A robot's sunken rear deck needs a rim on which a screwed lid seals against rain. The well is 570 mm wide and 529 mm long between walls of 2 mm 5052 sheet; the rear wall ends level with the rim's top, so water can leave there. From the well's centre, the lid's ten M4 screws are at (±273, ±252.5), (±91, ±252.5) and (±273, 0) mm, and they need threads here. The lid presses on a foam band 10 mm wide, which has an eye of 16 mm diameter round each screw. An electronics tray of 410 x 288 mm must pass through, and a battery of 330 x 172 mm, whose front face stands 259.5 mm ahead of the centre and which may be tilted. The lid carries radios and is lifted for service. The yearly need is 30.

The rim has three jobs across its width: to carry the foam, to hold the screws and to drain. I make it 25 mm wide all round. The foam takes the inner 10 mm, and the outer 15 mm is a gutter that empties over the rear wall. The screws stand 13 mm or more outside the opening. That puts their holes in the gutter, so the foam's eyes must keep the water out of them; beside each eye the gutter is still 4 mm wide.

That leaves an opening of 520 x 479 mm with 8 mm corners. The tray passes flat. The battery's front lies 20 mm under the rim, so it comes out tilted.

The sheet is 2 mm 5052-H32, the same as the walls it is welded to. It is too thin for useful M4 threads, so it has 5.4 mm holes for self-clinching nuts, pressed in from below. The frame is flat, and the laser cuts outline, opening and holes in one pass.

The model, in CadQuery:

```python
"""Deck frame. The well's centre is at x = 0, y = 271.5; the rear is toward +y, and z = 0 is the underside."""

import cadquery as cq

CLINCH = {3: (4.2, 6.3, 1.5), 4: (5.4, 7.9, 2), 5: (6.4, 8.7, 2)}  # self-clinching nuts: hole, body, height
SKIN = 2
WELL_X = 287
BULKHEAD_Y = 5
TAIL_Y = 536
DECK_RIM = 25


def corners(x, y):
    return [(x, y), (-x, y), (-x, -y), (x, -y)]


DECK_X, DECK_Y, DECK_L = WELL_X - SKIN, (BULKHEAD_Y + SKIN + TAIL_Y) / 2, TAIL_Y - BULKHEAD_Y - SKIN
DECK_OPENING = (2 * (DECK_X - DECK_RIM), DECK_L - 2 * DECK_RIM)
LID_SCREWS = [*corners(DECK_X - 12, DECK_L / 2 - 12), *corners(91, DECK_L / 2 - 12), (DECK_X - 12, 0), (12 - DECK_X, 0)]

deck = cq.Workplane("XY", origin=(0, DECK_Y, 0))
opening = deck.rect(*DECK_OPENING).extrude(SKIN).edges("|Z").fillet(8)

result = (
    cq.Workplane("XY", origin=(0, DECK_Y, 0))
    .rect(2 * DECK_X, DECK_L)
    .extrude(SKIN)
    .cut(opening)
    .pushPoints(LID_SCREWS)
    .circle(CLINCH[4][0] / 2)
    .cutThruAll()
)
```
